The lower jaw of an animal figure rocks through 26.6° about a level axis, and this part is the side of its hinge through which a pushrod drives it. From that axis, with the jaw's own forward and up directions, a 12 mm steel frame rod runs forward along the part's outer face from 22 mm ahead, 12 mm below the axis; an M8 bolt on the axis clamps the part to the end of a 14 mm pin. The pushrod's M8 rod end pulls level with 174 N at a radius of 100 mm and should stand straight above the axis when the jaw is half open, 12.5° from shut; one is needed per figure, 20 a year.

The pushrod works best square to the lever in mid stroke. The plate's arm therefore leans 12.5° back from the jaw's own upright, with its hole 100 mm from the pivot.

A tail reaches 52 mm forward and gives the frame rod 30 mm of weld length. At its end it is 20 mm deep, which leaves 4 mm above and below the rod for the bead.

The torque is 174 N × 0.1 m = 17.4 N m. Where the tail leaves the hinge the plate is about 36 mm deep, so 4 mm of S235 sees 17,400 / 864 = 20 MPa. The outline is laser-cut. Both 8.2 mm holes are drilled in a jig, since they set the jaw's stroke and its play.

The part in FreeCAD (millimetres):

```python
"""Jaw lever."""

import math
import FreeCAD as App
import Part
from FreeCAD import Vector

PLATE = 4
JAW_OPEN = 25
JAW_LEVER = 100
PIVOT_BOLT = (8, 100)


def plate(outline, radius, holes, thick=PLATE):
    """An outline with rounded corners; holes are (x, y, diameter)."""
    points = [Vector(x, y, 0) for x, y in outline]
    cut = Part.Face(Part.makePolygon(points + points[:1])).extrude(Vector(0, 0, thick))
    corners = [e for e in cut.Edges if e.BoundBox.ZLength > thick / 2]
    cut = cut.makeFillet(radius, corners)
    for x, y, d in holes:
        cut = cut.cut(Part.makeCylinder(d / 2, thick + 2, Vector(x, y, -1)))
    return cut


PIVOT_EYE, LEVER_EYE = (0, 0, PIVOT_BOLT[0] + 0.2), 8.2  # a fork's holes for the pivot's bolt and the rod end's

angle = math.radians(90 + JAW_OPEN / 2)
tip = Vector(JAW_LEVER * math.cos(angle), JAW_LEVER * math.sin(angle), 0)
outline = [(-16, -20), (52, -22), (52, -2), (14, 18), (tip.x + 10, tip.y + 14), (tip.x - 14, tip.y + 10)]

result = plate(outline, 6, [PIVOT_EYE, (tip.x, tip.y, LEVER_EYE)])
Part.show(result)
```
